Design the rotating output of a robot joint. It bolts to the gear and joins the next arm section.

Datum is the gear's front face.
- Gear ring: 110 mm outside, sixteen M5 threads on a 100 mm circle.
- Next section: a recess 145.1 mm across and 6 mm deep, hollow beyond that within 118 mm, with ten M6 hexagon screws on a 130 mm circle. Their captive washers are 12 mm across. Once the joint is in place, they can be reached only with a flat spanner through a 5.5 mm gap, so they must already stand in their threads. The joint must not turn back if they loosen. For an alignment screw the recess's wall has a 3.1 mm radial hole at half its depth, 6° anticlockwise of one of the ten as seen from the gear.
- The motor shaft's 25 mm nose turns inside and needs a 25 x 32 x 4 mm seal.
- A 20 mm cable tube with a 19 mm bore is fixed on the axis and turns with this part. Wires twist at its mouth.

Peak torque is 330 N m. Two a robot, 600 a year.

Screws that already stand in their seat call for keyholes: ten 12.4 mm openings pass heads and washers, and a 10° turn brings 6.7 mm slots under them. A radial M3 thread in the rim takes an alignment screw, which stops the flange from creeping back. It can't hold the peak torque alone: 330 N m at 72.5 mm is 4.6 kN, or about 1000 MPa across its 4.5 mm² core, and shears it. So the ten M6 must take threadlocker. At 3.5 kN each, about a third of their tightening, they still hold 340 N m by a friction of 0.15 at 65 mm.

Beside the slot a washer bears on 57 mm². An M6 tightened to 10 kN presses there with 175 MPa, and unevenly, so the flange is 7075-T6, which yields near 500 MPa.

The body is a disc 145 mm across and 6 mm thick. A 2 mm rim centres it on the gear's 110 mm ring, and sixteen 5.5 mm holes take the M5 screws. A hub 36 mm across stands 6 mm further forward, which makes room for the seal's seat and 5.8 mm of bonded tube behind each other. A shallow recess at its mouth takes a nylon washer that keeps the wires off the edge. Rim, seal seat and tube seat are turned in one chucking, then keyholes and holes are milled.

The model, in CadQuery:

```python
"""Large output flange."""

from math import cos, radians, sin
import cadquery as cq

TWIST = 10  # keyhole travel
OUTPUT_SCREWS = 16
CABLE_TUBE_WALL = 0.5
CABLE_BUSH_T = 1.4
PITCH = {3: 0.5, 4: 0.7, 5: 0.8, 6: 1, 8: 1.25, 10: 1.5, 12: 1.75}
CLEAR = {3: 3.4, 4: 4.5, 5: 5.5, 6: 6.6, 8: 9}

flange_r, flange_t = 72.5, 6
bolt, bolts, bolt_r, keyhole = 6, 10, 65, 12.4
lock_angle = 276
spline_d = 110
screw, out_r = 5, 50
output_seal = (25, 32, 4)
tube_d = 20
boss_z = -flange_t - output_seal[2] - 2
tube_z, tube_bore = boss_z + CABLE_BUSH_T + 0.8, tube_d - 2 * CABLE_TUBE_WALL


def polar(r, angle, *z):
    return (r * cos(radians(angle)), r * sin(radians(angle)), *z)


def spaced(count, first=None):
    """Angles of a bolt circle; it straddles the x axis unless the first is given."""
    return [(180 / count if first is None else first) + 360 * k / count for k in range(count)]


def chamfered(corners):
    """An outline whose corners (a, b, size) are broken by that size."""
    points = []
    for k, corner in enumerate(corners):
        here = cq.Vector(*corner[:2])
        sides = [cq.Vector(*corners[(k + step) % len(corners)][:2]) - here for step in (-1, 1)]
        spots = [here + side.normalized() * corner[2] for side in sides] if len(corner) > 2 else [here]
        points += [(round(p.x, 4), round(p.y, 4)) for p in spots]
    return points


def tap_drill(d, depth):
    """Size and depth of the drilling under a thread."""
    return round(d - PITCH[d] + 0.001, 1), depth + 1.6 * PITCH[d]


def lock_place(r):
    """Where the alignment screw's axis is r from the joint's; z points outward."""
    return cq.Plane(origin=polar(r, lock_angle, -flange_t / 2), xDir=(0, 0, 1), normal=polar(1, lock_angle, 0))


def keyhole_body():
    """The screw heads pass the round ends; a twist to the slots' ends clocks the flange."""
    half = (1.1 * bolt + 0.1) / 2
    inner, outer = bolt_r - half, bolt_r + half
    base = cq.Workplane("XY", origin=(0, 0, -flange_t))
    slot = (
        base.moveTo(*polar(inner, -TWIST))
        .threePointArc(polar(inner, -TWIST / 2), (inner, 0))
        .threePointArc((bolt_r, half), (outer, 0))
        .threePointArc(polar(outer, -TWIST / 2), polar(outer, -TWIST))
        .close()
        .extrude(flange_t)
    )
    head = base.pushPoints([polar(bolt_r, -TWIST)]).circle(keyhole / 2).extrude(flange_t)
    return slot.union(head)


def output_flange_profile():
    tube, seal, pilot, hub = tube_d / 2, output_seal[1] / 2, spline_d / 2 + 0.02, boss_z
    floor, bore = -output_seal[2], tube_bore / 2
    return [(bore, hub + CABLE_BUSH_T, 0.3), (tube + 2, hub + CABLE_BUSH_T), (tube + 2, hub, 0.3), (seal + 2, hub, 0.5), (seal + 2, -flange_t),
            (flange_r, -flange_t, 0.4), (flange_r, 0), (pilot + 2.5, 0), (pilot + 2.5, 2), (pilot, 2, 0.4), (pilot, 0),
            (seal, 0, 0.4), (seal, floor), (tube, floor, 0.3), (tube, tube_z), (bore, tube_z)]


flange = (
    cq.Workplane("XZ")
    .polyline(chamfered(output_flange_profile()))
    .close()
    .revolve(360, (0, 0, 0), (0, 1, 0))
)

slot = keyhole_body()
for angle in spaced(bolts):
    flange = flange.cut(slot.rotate((0, 0, 0), (0, 0, 1), angle))

output_holes = (
    cq.Workplane("XY", origin=(0, 0, -flange_t))
    .pushPoints([polar(out_r, a) for a in spaced(OUTPUT_SCREWS, 0)])
    .circle(CLEAR[screw] / 2)
    .extrude(flange_t)
)
flange = flange.cut(output_holes)

lock_d, lock_depth = 3, 5.2
core, deep = tap_drill(lock_d, lock_depth)
lock_thread = cq.Workplane(lock_place(flange_r)).circle(lock_d / 2).extrude(-lock_depth)
lock_core = cq.Workplane(lock_place(flange_r)).circle(core / 2).extrude(-deep)
flange = flange.cut(lock_thread.union(lock_core))

result = flange
```
